Inside a mains controller, the rear edge of the power board needs a support from the rear wall. Datum: the wall's inner face on its centreline, level with the board's top; y points away from the wall, z up.

- A mains inlet comes through the wall, its body 27 wide and 19.5 high, centred at z 16.1. Its M3 screws are at x ±20, with nuts 6.4 mm across corners.
- The board lies below z 0. M3 screws come up through it at x ±18.6, y 7.8.
- Two mains leads, 2 mm thick, cross side by side at x 9, y 21, z 35.8, and must be held there.
- Case flanges cover the wall beyond x ±24. A socket above starts at y 25.

Plugging in connectors can push 20 N down on one board screw. The support must be earthed through the wall, which has a bare patch. Make 2,000 a year, without dies.

The inlet's own screws can hold this piece too, so it straddles the inlet and adds no holes to the wall. Two legs stand 28 mm apart, 0.5 mm clear of the body on each side, and a bridge joins them above it. The width of 46.4 mm just holds the nuts and stays inside the flanges.

It is laser-cut from 1.2 mm 5052-H32 aluminium, folded and tumbled. It stays bare, because anodising would insulate it from the wall.

Each leg ends in a 12.5 mm foot with a 4.2 mm hole for an M3 clinch nut, so the board is screwed on from below. With 20 N on one foot, the leg's weakest section, through the inlet screw's hole, sees about 20 × 7.2 / 1.39 = 104 MPa, against a yield of about 190 MPa.

An arm 8 mm wide reaches out 23 mm over the leads, with an eye for a cable tie. It stands to one side of the feet's holes, clear of the press that sets the nuts.

CAD program (CadQuery, mm):

```python
"""Hanger. Straddles the inlet on the inlet's screws, earthed by a bare seat on the rear wall. Two feet carry the power board, an arm the inlet's leads."""

import cadquery as cq

DEPTH = 76
SHEET, BEND_R = 1.2, 1.2
OUTER_R = BEND_R + SHEET
SCREW_Z = 23.7
M3_HOLE = 3.4
M3_CLINCH_HOLE = 4.2
INLET_PITCH = 40
PCB = 1.6
POWER_Z = 6
HANGER_W, HANGER_H, HANGER_LEG, HANGER_FOOT, BRIDGE_FROM, BRIDGE_TO = 46.4, 38, 9.2, 12.5, 27, 33
ARM_X, ARM_W, ARM_L = 9, 8, 23  # the hanger's arm, clear of the press over its nuts
POWER_HOLES = [(side * (HANGER_W - HANGER_LEG) / 2, -29) for side in (-1, 1)]
WIRE_D = 2


def pair(pitch):
    return [(-pitch / 2, 0), (pitch / 2, 0)]


hanger = (
    cq.Workplane("YZ")
    .moveTo(HANGER_FOOT, 0)
    .lineTo(OUTER_R, 0)
    .tangentArcPoint((0, OUTER_R), relative=False)
    .lineTo(0, HANGER_H - OUTER_R)
    .tangentArcPoint((OUTER_R, HANGER_H), relative=False)
    .lineTo(ARM_L, HANGER_H)
    .lineTo(ARM_L, HANGER_H - SHEET)
    .lineTo(OUTER_R, HANGER_H - SHEET)
    .tangentArcPoint((SHEET, HANGER_H - OUTER_R), relative=False)
    .lineTo(SHEET, OUTER_R)
    .tangentArcPoint((OUTER_R, SHEET), relative=False)
    .lineTo(HANGER_FOOT, SHEET)
    .close()
    .extrude(HANGER_W / 2, both=True)
)

# leaves two legs, the bridge and the arm
between_legs = (
    cq.Workplane("XZ")
    .rect(HANGER_W - 2 * HANGER_LEG, 2 * BRIDGE_FROM)
    .extrude(-ARM_L)
    .edges("|Y")
    .fillet(1.5)
)
beside_arm = (
    cq.Workplane("XZ", origin=(ARM_X, 0, BRIDGE_TO + HANGER_H / 2))
    .pushPoints(pair(HANGER_W + ARM_W))
    .rect(HANGER_W, HANGER_H)
    .extrude(-ARM_L)
    .edges("|Y")
    .fillet(1)
)
screw_holes = (
    cq.Workplane("XZ", origin=(0, 0, SCREW_Z - POWER_Z - PCB))
    .pushPoints(pair(INLET_PITCH))
    .circle(M3_HOLE / 2)
    .extrude(-ARM_L)
)
power_holes = (
    cq.Workplane("XY", origin=(0, DEPTH / 2 - SHEET, 0))
    .pushPoints(POWER_HOLES)
    .circle(M3_CLINCH_HOLE / 2)
    .extrude(SHEET)
)
# eye for the tie
eye = (
    cq.Workplane("XY", origin=(ARM_X, ARM_L - 2 * WIRE_D - 1, HANGER_H))
    .rect(4, 2)
    .extrude(-SHEET)
    .edges("|Z")
    .fillet(0.5)
)

result = hanger.cut(between_legs).cut(beside_arm).cut(screw_holes).cut(power_holes).cut(eye)
```
